- Holds the two ball bearings of a belt countershaft in a robot arm.
- Sits on a 4 mm steel plate with a 50 mm hole and four M4 threads on a 70 circle at 45°. Datum: the plate's top face, z up.
- Bearings 12 × 28 × 8: the upper one ends at z = 4, the lower one at z = −28; a 16 mm sleeve parts their outer rings. All go in from above, and a 1.5 mm retaining ring closes the top.
- A pinion turns below z = −30.5; a wheel's rim, 82 across inside, turns above z = 8, and its web above z = 15.5.
- Another belt runs past on both sides between z = −29.5 and −20.5, its teeth about 21.7 from the axis.
- Radial load: about 800 N on the lower bearing, 550 N on the upper.
- Dry, indoors. 300 a year.

Two bearings in line want one straight bore, so I turn the housing from a 6061-T6 slug and leave it bare. The 28 bore runs 32 deep from the top. A 2 mm lip at the bottom, open to 24.5, carries the lower bearing by its outer ring alone and ends 0.5 above the pinion.

Outside, a 49.96 pilot fills the plate's hole, and a flange 80 across and 4 thick lies on top with four 4.5 holes. The retaining ring shares those screws; their heads, 77 across in all, end at z = 9.5, inside the wheel's rim.

Below the plate the barrel is 36 across, a wall of 4, and clears the passing belt by about 3.7 on each side. The lower bearing bends it with 800 × 20 = 16 N m, only about 6 MPa.

The bearing stack should end flush with the flange. There is no shim, so tolerances may leave some to be fitted by hand.

The model, in build123d:

```python
"""Cartridge. Holds the countershaft's bearings, and sits on a motor plate as a motor would.

Here z = 0 is the plate's underside, 4 below the brief's datum.
"""

import math
from types import SimpleNamespace as Sizes
from build123d import *

def polar(radius, angle, x=0.0, y=0.0):
    return (x + radius * math.cos(math.radians(angle)), y + radius * math.sin(math.radians(angle)))


def bolt_circle(pcd, count, start=0.0, x=0.0):
    return [polar(pcd / 2, start + 360 * k / count, x) for k in range(count)]


def both_sides(*points):
    return [(x, side * y) for x, y in points for side in (-1, 1)]


FIT = 0.04  # a pilot's clearance on diameter, off the spigot
LEAD_IN = 0.5
CLEAR = {3: 3.4, 4: 4.5, 5: 5.5, 6: 6.6, 8: 9, 10: 11}
MOTOR_200 = Sizes(watts=200, frame=60, flange=7, pcd=70, screw=4, pilot=50, shaft=11, reach=30, key=(4, 18), end_screw=4, stator=54, brake=32, encoder=22)
PLATE = Sizes(length=88, width=104, t=4, slots=both_sides((-32, 46), (32, 46)), travel=12, slide=10, pull_holes=both_sides((37, 33)), pull_d=5)
COUNTER = Sizes(d=12, lower_z=-24, upper_z=0, spacer_d=16, key=(4, 12), key_z=16.5, top_z=24)
BEARING = Sizes(bore=12, d=28, w=8, inner_d=17.1, seal_d=24)  # 6001-2RS
CARTRIDGE = Sizes(flange_d=80, barrel_d=36, lip_d=24.5, lip_t=2)
DOWN = (Align.CENTER, Align.CENTER, Align.MAX)


def on_top(points, z):
    """Places on a face that looks up."""
    return [Location((x, y, z)) for x, y in points]


def drill(places, d, depth):
    with Locations(*places):
        Cylinder(d / 2, depth, align=DOWN, mode=Mode.SUBTRACT)


def chamfered(corners):
    """The points of a profile; a third number on a corner is its chamfer."""
    points = []
    for k, (r, z, *size) in enumerate(corners):
        if not size:
            points.append((r, z))
            continue
        for other in (corners[k - 1], corners[(k + 1) % len(corners)]):
            step = size[0] / math.dist((r, z), other[:2])
            points.append((r + (other[0] - r) * step, z + (other[1] - z) * step))
    return points


def turned(corners):
    """A profile of (radius, z) revolved about Z."""
    with BuildPart() as body:
        with BuildSketch(Plane.XZ):
            Polygon(*chamfered(corners), align=None)
        revolve(axis=Axis.Z)
    return body.part


def motor_holes(m):
    return bolt_circle(m.pcd, 4, 45)


HUB_Z = COUNTER.upper_z + BEARING.w


def cartridge_profile():
    c, pilot, foot = CARTRIDGE, (MOTOR_200.pilot - FIT) / 2, COUNTER.lower_z - CARTRIDGE.lip_t
    return [(c.lip_d / 2, foot), (c.barrel_d / 2, foot, LEAD_IN), (c.barrel_d / 2, 0), (pilot, 0, LEAD_IN), (pilot, PLATE.t), (c.flange_d / 2, PLATE.t), (c.flange_d / 2, HUB_Z, LEAD_IN),
            (BEARING.d / 2, HUB_Z, LEAD_IN), (BEARING.d / 2, COUNTER.lower_z), (c.lip_d / 2, COUNTER.lower_z)]


with BuildPart() as cartridge:
    add(turned(cartridge_profile()))
    drill(on_top(motor_holes(MOTOR_200), HUB_Z), CLEAR[4], HUB_Z - PLATE.t)

result = cartridge.part
```
